At the end of a robot's arm, this link carries an exchangeable pump chip. From the wrist axis and the chip's top face, two elbow bearings (5 x 13 x 4 mm) lie 84 mm behind, from -1 to 7 mm, under an arm at 9.5 mm; another link's bearing (bore 4 mm, inner ring 5.6 mm) starts at 9 mm on the wrist, on an M3 shoulder pin; a 5 x 2 mm magnet on the axis and two 2 mm pins, 2 mm ahead and 5 mm to each side, hold the chip; an air block 5.5 mm high fills 5.6 to 26 mm behind, with two M2 screws 9 mm behind, 0.6 and 5.3 mm left, and hoses reach it from the left, held under the link by a clip whose M2 screw sits 45 mm behind and 4.3 mm right; and the chip's 6 mm socket, 8 mm behind and 5.1 mm right, holds a tall pipette tip that the link must leave sideways. A hand may push up with 10 N, 7 mm behind the axis; ethanol wipes it, and 300 are needed yearly.

Bearing seat and pin holes together decide where the chip's nozzle stands on this link, so they are cut in one set-up in a milled aluminium part, which is then nickel-plated.

The top lies 8 mm above the chip: the elbow bearings end at 7 mm and need a 1 mm lip to stop against. The air block takes 5.5 mm of that height, which leaves a web of 2.5 mm over it. The same web roofs a channel for the hoses, open on the left where they come in. In front of the block a solid pad reaches down to the chip and holds magnet and pins.

Three 9 mm holes lighten the web. At the hole nearest the elbow, the web alone would see 10 x 59 / (6.6 x 2.5²/6) = 86 MPa, well under the yield of 6061-T6; the side wall helps further.

A notch 6.8 mm wide, open to the right, lets the link swing away from the tip. A 5.6 mm spigot, 1 mm high, carries only the wrist bearing's inner ring.

The model, in build123d:

```python
"""Left forearm. Its top is z = 0 and the wrist its origin."""

from build123d import *

UP = (0, 0, 1)
DOWN = (0, 0, -1)
RIGHT = (1, 0, 0)
REAR = (0, 1, 0)
STANDING, HANGING = (Align.CENTER, Align.CENTER, Align.MIN), (Align.CENTER, Align.CENTER, Align.MAX)
CLEAR = {1.6: 1.8, 2: 2.4, 2.5: 2.9, 3: 3.4, 4: 4.5, 5: 5.5}
SUNK_HEAD = 2.24  # times the thread
REAM_END = 0.3  # a pin pushed home in retaining compound seats on the end of the reaming, so far above its hole's floor
FORE = 84
FORE_TOP = 174.5
ELBOW_H = 9
RACE_W = 4
RACES = {-1: (5, 7.6, 13), 1: (4, 5.6, 9)}  # bore, inner ring, outside: bearings 695 in the left forearm, 684 in the right
RACE_SEAT = {-1: 12.99, 1: 8.95}  # tighter in acetal
FORE_W, FORE_T, FORE_WEB, FORE_HOLES = 15.6, 6, 2.5, (18, 34, 50)
EYE_Z = 175.5
CHIP_Z = 162
CHIP_L = 26
LIQUID_T = 1.5
AIR_T = 3
HEAD_Z = CHIP_Z + LIQUID_T + AIR_T
CELL_X, CELL_PITCH = -14, 3.4
CELLS = [(CELL_X, (k - 1.5) * CELL_PITCH) for k in range(4)]  # inlet valve, large and small diaphragm, outlet valve
INLET = (-8, CELLS[0][1])
MAGNETS, HEAD_PINS = [(0, 0), (-21, -3.6), (-21, 3.6)], [(2, -5), (2, 5)]  # three pairs pull 8.5 N against the seals' 2
MAGNET_SEAT = (5.2, 2.1)
HEAD_PIN_SEAT = 2.02
HEAD_PIN_IN = 4
BLOCK_FRONT = -5.6
BLOCK_SCREWS = [(-9, 0.6), (-9, 5.3)]
SOCKET_D = 6
CLIP_EYE = 5.1
FORE_CLIP = (-45, 0.8)


def facing(way, points, level=None):
    """Places on a face that looks that way; the level completes points that are given in the face."""
    axis = [abs(part) for part in way].index(1)
    spots = [point if level is None else (*point[:axis], level, *point[axis:]) for point in points]
    return [Plane(spot, x_dir=REAR if axis == 0 else RIGHT, z_dir=way).location for spot in spots]


def bore(d, depth):
    Cylinder(d / 2, depth, align=HANGING, mode=Mode.SUBTRACT)


def countersunk(d, depth):
    bore(CLEAR[d], depth)
    Cone(CLEAR[d] / 2, SUNK_HEAD * d / 2, (SUNK_HEAD * d - CLEAR[d]) / 2, align=HANGING, mode=Mode.SUBTRACT)


def race_seat(side, x, z, count):
    """The bearings go in from below, against a lip."""
    with Locations(facing(DOWN, [(x, 0)], z)):
        bore(RACE_SEAT[side], count * RACE_W)
        bore(RACES[side][2] - 1.5, ELBOW_H)


def inlet_notch():
    """Open to the side, so that the head can leave a docked chip's socket and tip."""
    with BuildSketch(mode=Mode.PRIVATE) as notch:
        SlotCenterPoint(Vector(INLET) - (0, 3), INLET, SOCKET_D + 0.8)
    extrude(notch.sketch, ELBOW_H, both=True, mode=Mode.SUBTRACT)


with BuildPart() as arm:
    with BuildSketch():
        SlotCenterPoint((-FORE / 2, 0), (0, 0), FORE_W)
    extrude(amount=-FORE_T)
    with Locations((-FORE, 0)):
        Cylinder(FORE_W / 2, ELBOW_H, align=HANGING)
    with BuildSketch():
        Circle(FORE_W / 2)
        with Locations((BLOCK_FRONT + 0.1, 0)):
            Rectangle(FORE_W, FORE_W, align=(Align.MIN, Align.CENTER), mode=Mode.INTERSECT)
    extrude(amount=HEAD_Z - FORE_TOP)
    Cylinder(RACES[1][1] / 2, EYE_Z - FORE_TOP, align=STANDING)
    with BuildSketch(Plane.XY.offset(-FORE_WEB)):  # the hoses' channel and room for the port block
        with Locations((-42, 0)):
            RectangleRounded(52, FORE_W - 2.6, 3.5)
        with Locations((BLOCK_FRONT + 0.1, 0)):
            Rectangle(CHIP_L + BLOCK_FRONT + 0.3, FORE_W, align=(Align.MAX, Align.CENTER))
        with Locations((-62, 7)):
            RectangleRounded(28, 20, 3.5)
    extrude(amount=-FORE_T, mode=Mode.SUBTRACT)
    race_seat(-1, -FORE, -ELBOW_H, 2)
    with Locations([(x - FORE, 0) for x in FORE_HOLES]):
        Hole(4.5)
    inlet_notch()
    with Locations(facing(UP, BLOCK_SCREWS, 0)):
        countersunk(2, FORE_WEB)
    with Locations((0, 0, EYE_Z - FORE_TOP)):
        bore(RACES[1][0], 2)
        bore(3, EYE_Z - HEAD_Z)
    with Locations(facing(DOWN, MAGNETS[:1], HEAD_Z - FORE_TOP)):
        bore(*MAGNET_SEAT)
    with Locations(facing(DOWN, HEAD_PINS, HEAD_Z - FORE_TOP)):
        bore(HEAD_PIN_SEAT, HEAD_PIN_IN + REAM_END)
    with Locations(facing(DOWN, [FORE_CLIP], -FORE_WEB)), Locations((0, CLIP_EYE)):
        bore(2, FORE_WEB)

result = arm.part
```
